A hot block stands 20 mm above the steel floor of an open trough. Wired parts under it are reached from below, through an opening in that floor. This part must shut them off from the trough and keep spilt epoxy out of the opening.

- Datum: floor's top face, below the block's centre; x across, y to the rear.
- Lead pocket in the block: x = ±18.5, y = -124 to -106.
- Heater set screws: x = ±11, y = -99.
- Overheat cut-out: 31 mm wide, centred at y = -52.
- Sensor: 10 mm hexagon at y = -18.
- Stand-offs, 12 mm in diameter, at x = ±29, y = -100, limit the room.
- The block's front end is at y = -130. It reaches 200 °C and must not be touched.
- The floor is 1.2 mm mild steel. Quantity: 400 a year.

A closed ring is wanted, and rectangular steel tube already is one. A slice of S235 tube, 120 x 40 x 1.5 mm, needs only sawing and deburring. It welds to the steel floor all round from below, which makes the dam tight, and is powder coated with the housing.

Centred at y = -66, its bore of 117 x 37 mm surrounds everything wired. It leaves 3 mm beside the cut-out and more than 4 mm behind the sensor. The same bore sets the size of the floor's opening, so no ledge is left to catch leads or tools.

Outside, the 40 mm width leaves 3 mm to each stand-off.

The height is 18.5 mm. The remaining 1.5 mm gap keeps the guard off the hot block, so it does not lead heat into the floor, yet it is too narrow for a lead to slip through.

The model, in OpenSCAD:

```openscad
// Guard. The origin is on the floor's top face at the guard's own centre, which lies at y = -66 from the brief's datum.

$fn = 96;

SUPPORT_H = 20;
GUARD = [40, 120];
GUARD_WALL = 1.5;
GUARD_R = 3;
GUARD_H = SUPPORT_H - 1.5;
WINDOW = [for (side = GUARD) side - 2 * GUARD_WALL];
WINDOW_R = GUARD_R - GUARD_WALL;

module rectangle_rounded(size, r) {
    offset(r = r)
        square([size[0] - 2 * r, size[1] - 2 * r], center = true);
}

linear_extrude(height = GUARD_H)
    difference() {
        rectangle_rounded(GUARD, GUARD_R);
        rectangle_rounded(WINDOW, WINDOW_R);
    }
```
